- Fixes a satellite antenna and its cap on a drone's nose, and keeps rain out of the shell below. 5,000 a year.
- Datum: the antenna's axis, on the shell's top; x points to the rear.
- The shell offers a flat seat 23.4 mm across round the axis, and two bosses of the same height at x = 18.4, y = ±11.2, drilled 2.5 mm for 2.2 mm tapping screws from inside, which reach 4.2 mm above the bosses.
- The shell's other holes: 3.2 mm on the axis for the antenna's cable, whose plug is 2.6 mm across, and 2.2 mm at y = ±8 for the antenna's own screws, which come from inside too.
- Antenna base: 23 mm across, flat.
- Cap: a round flange 31 mm across and 1.3 mm thick, bonded in.
- Room: 30 mm round the axis, then a rotor's disc begins.
- Loads: the antenna's 7 g and handling.

Three holes lead into the shell close to the axis, so one seal round all of them is simplest. A groove in the underside, 2.1 mm wide and 1.15 mm deep, takes a 20 × 1.5 mm O-ring, squeezed by 23%. It bears on the shell's 23.4 mm seat, outside the antenna's screws.

The holder's own screws sit outside that seal, at the rear. A tab reaches back to them, 21 mm from the axis, with bosses drilled 1.8 mm for tapping screws. The tab is hollowed from above to a 1.3 mm floor, with a rim and ribs from the bosses to the ring, which avoids sink marks.

These two screws get a seal of their own. Their holes run right through holder and shell, so rain could otherwise creep down the threads or in between the bosses. At assembly each of the shell's two bosses gets a thin ring of neutral-cure silicone round its hole, and the screws are driven while it is wet, so that the holder still lies flat. The open top of each 1.8 mm hole then gets a dab of the same. The silicone is an alkoxy type, for some other neutral-cure ones can crack PC-ABS.

The round part is 34 mm across and 4.2 mm high. A recess of 31.4 mm takes the cap's flange with 0.2 mm of play all round and leaves a 2.2 mm floor, 1.05 mm over the groove. Six shallow notches cut its rim.

PC-ABS is tough and bonds well. It is moulded in a straight draw.

CAD program (FreeCAD, mm):

```python
"""Antenna holder. A ring for the cap and a ribbed tab that reaches back onto the roof."""

import math
import FreeCAD as App
import Part
from FreeCAD import Vector

M2_CLEAR = 2.2
TAPPER_PILOT = 1.8
BOSS_D = 4.8
WALL = 1.3
DRAFT = 1
ANTENNA_X, HOLDER_D, HOLDER_TAB_X, HOLDER_TAB_Y, HOLDER_SCREW_X, HOLDER_SCREW_Y = -64.3, 34, -43.3, 13.5, -45.9, 11.2
HOLDER_NOTCHES = 8
CAP_FLANGE_D = 31
HOLDER_H = 4.2
CAP_PLAY = 0.2
HELIX_SCREW_Y = 8
COAX_HOLE_D = 3.2
HOLDER_FLOOR = 2.2
ANTENNA_SEAL_BORE = 20
RIB_T = 1
SEAL_CORD = 1.5
SEAL_GROOVE = (2.1, 1.15)


def lean(height, angle=DRAFT):
    """How far a wall with that draft leans over that height."""
    return height * math.tan(math.radians(angle))


def both_sides(half):
    return [*half, *((x, -y, *rest) for x, y, *rest in reversed(half))]


def outline(corners, inset=0.0, z=0.0):
    """A wire at height z from anticlockwise corners (x, y, radius), with every edge moved in by inset."""
    points, arcs = [Vector(x, y, z) for x, y, _ in corners], []
    for k, (point, (_, _, radius)) in enumerate(zip(points, corners)):
        come, go = (point - points[k - 1]).normalize(), (points[(k + 1) % len(points)] - point).normalize()
        turn = math.atan2(come.cross(go).z, come.dot(go))
        inward = Vector(0, 0, 1).cross(come + go).normalize()
        point = point + inward * (inset / math.cos(turn / 2))
        radius = max(radius - math.copysign(1, turn) * inset, 0.2)
        run, rise = radius * math.tan(abs(turn) / 2), radius / math.cos(turn / 2) - radius
        arcs.append((point - come * run, point + inward * math.copysign(rise, turn), point + go * run))
    edges = []
    for k, arc in enumerate(arcs):
        edges.append(Part.LineSegment(arcs[k - 1][2], arc[0]).toShape())
        edges.append(Part.Arc(*arc).toShape())
    return Part.Wire(edges)


def drafted(corners, z0, z1, inset=0.0, angle=DRAFT):
    """The two ends of a loft that starts at z0 and narrows toward z1 by its draft."""
    return [outline(corners, inset, z0), outline(corners, inset + lean(abs(z1 - z0), angle), z1)]


def peg(d, z0, z1, angle=DRAFT):
    """A round boss or core pin, d across at z0, that narrows toward z1 by its draft."""
    height = abs(z1 - z0)
    return Part.makeCone(d / 2, d / 2 - lean(height, angle), height, Vector(0, 0, z0), Vector(0, 0, z1 - z0))


def ring(outer, bore, height, z=0):
    base = Vector(0, 0, z)
    return Part.makeCylinder(outer / 2, height, base).cut(Part.makeCylinder(bore / 2, height, base))


HOLDER_SCREWS = [(HOLDER_SCREW_X, HOLDER_SCREW_Y), (HOLDER_SCREW_X, -HOLDER_SCREW_Y)]  # outside the O-ring: silicone seals them, on the shell's bosses and over the holes' tops
HELIX_SCREWS = [(ANTENNA_X, HELIX_SCREW_Y), (ANTENNA_X, -HELIX_SCREW_Y)]
HOLDER_TAB = [(HOLDER_TAB_X - ANTENNA_X, HOLDER_TAB_Y, 2.6), (2, HOLDER_D / 2 - 0.6, 0.5)]


def rib(y=0, angle=0):
    """A rib across the holder's rim, turned about the holder's axis."""
    box = Part.makeBox(8, RIB_T, HOLDER_H, Vector(HOLDER_D / 2 - 4, y - RIB_T / 2, WALL))
    return box.rotated(Vector(0, 0, 0), Vector(0, 0, 1), angle)


def holder_skin():
    tab = Part.makeLoft(drafted(both_sides(HOLDER_TAB), 0, HOLDER_H), True, True)
    skin = peg(HOLDER_D, 0, HOLDER_H).fuse(tab).removeSplitter()

    pocket = Part.Face(outline(both_sides(HOLDER_TAB), 1.1, WALL)).extrude(Vector(0, 0, HOLDER_H))
    keep = [Part.makeCylinder(HOLDER_D / 2, HOLDER_H, Vector(0, 0, WALL)), rib(3.5), rib(-3.5)]
    for x, y in HOLDER_SCREWS:
        keep.append(Part.makeCylinder(BOSS_D / 2, HOLDER_H, Vector(x - ANTENNA_X, y, WALL)))
        keep.append(rib(angle=math.degrees(math.atan2(y, x - ANTENNA_X))))
    for shape in keep:
        pocket = pocket.cut(shape)
    skin = skin.cut(pocket)

    skin = skin.cut(Part.makeCylinder(CAP_FLANGE_D / 2 + CAP_PLAY, HOLDER_H, Vector(0, 0, HOLDER_FLOOR)))
    notch = Part.makeBox(3, 4, 1, Vector(HOLDER_D / 2 - 1 - 1.5, -2, HOLDER_H - 0.8))
    for k in range(HOLDER_NOTCHES - 2):
        angle = 67.5 + k * 270 / (HOLDER_NOTCHES - 2)
        skin = skin.cut(notch.rotated(Vector(0, 0, 0), Vector(0, 0, 1), angle))
    return skin.removeSplitter()


middle = ANTENNA_SEAL_BORE + SEAL_CORD
holder = holder_skin()
holder = holder.cut(ring(middle + SEAL_GROOVE[0], middle - SEAL_GROOVE[0], SEAL_GROOVE[1]))
for d, places in ((TAPPER_PILOT, HOLDER_SCREWS), (M2_CLEAR, HELIX_SCREWS), (COAX_HOLE_D, [(ANTENNA_X, 0)])):
    for x, y in places:
        holder = holder.cut(Part.makeCylinder(d / 2, HOLDER_H + 2, Vector(x - ANTENNA_X, y, -1)))

result = holder.removeSplitter()
Part.show(result)
```
